A mobile robot's 20 kg battery, 230 mm wide and 140 mm high, its upright edges rounded to 6 mm, is pushed by hand along a flat steel floor; this part must stop its inner end at the datum plane, centre it within 2 mm a side and hold the connector that it plugs into. The connector is centred 124 mm above the floor. Its 64 x 20 mm body passes through from behind, it is held by two M4 screws 84 mm apart, and its nose reaches 22 mm beyond its mounting face and must enter the battery by 18 mm. Allow a push of 300 N anywhere on the battery's end, in a dry enclosure with 180 mm of height and 150 mm to each side of the centre line; 150 are needed a year.

One U-shaped strip does all three jobs: its back stops the battery, its wings centre it and the back carries the connector. It is laser cut from S235 and bent twice, and can be welded to the steel floor.

The connector sets the thickness: 22 − 18 = 4 mm. That is also enough to tap for the M4 screws, so no nuts are needed.

The wings are 60 mm long and stand 233 mm apart inside, which leaves the battery 1.5 mm a side. The strip is 150 mm high, enough for a 66 x 22 mm window around the connector with metal above it.

If the back stood alone as a cantilever, 300 N at the battery's top edge would give 300 × 140 / 643 = 65 MPa. The wings stiffen it further.

CAD program (CadQuery, mm):

```python
"""Battery cradle."""

import cadquery as cq

SKIRT_Z = 42
FRAME_T = 4
BATTERY = dict(x=245, l=390, w=230, socket_z=124, play=1.5)
CRADLE = dict(wing=60, h=150, plug=(64, 20), screws=84)

CRADLE_BACK = cq.Plane(
    origin=(BATTERY["x"] - BATTERY["l"] / 2 - FRAME_T, 0, SKIRT_Z + BATTERY["socket_z"]),
    xDir=(0, 1, 0),
    normal=(1, 0, 0),
)  # z toward the battery
CRADLE_SCREWS = [(s * CRADLE["screws"] / 2, 0) for s in (-1, 1)]


def make_battery_cradle():
    """Stops the battery at the datum plane, x = 50, centres its inner end and carries its plug; the floor's top is at z = 42."""
    x, y = CRADLE_BACK.origin.x, BATTERY["w"] / 2 + BATTERY["play"] + FRAME_T
    r = FRAME_T + 1
    inside = (
        cq.Workplane("XY", origin=(x + FRAME_T, 0, SKIRT_Z))
        .box(CRADLE["wing"], 2 * (y - FRAME_T), CRADLE["h"], centered=(False, True, False))
        .edges("|Z and <X")
        .fillet(r)
    )
    plug = (
        cq.Workplane(CRADLE_BACK)
        .rect(CRADLE["plug"][0] + 2, CRADLE["plug"][1] + 2)
        .extrude(FRAME_T)
        .edges("|X")
        .fillet(3)
    )
    screws = cq.Workplane(CRADLE_BACK).pushPoints(CRADLE_SCREWS).circle(4 / 2).extrude(FRAME_T)
    return (
        cq.Workplane("XY", origin=(x, 0, SKIRT_Z))
        .box(CRADLE["wing"], 2 * y, CRADLE["h"], centered=(False, True, False))
        .edges("|Z and <X")
        .fillet(r + FRAME_T)
        .cut(inside)
        .cut(plug)
        .cut(screws)
    )


result = make_battery_cradle()
```
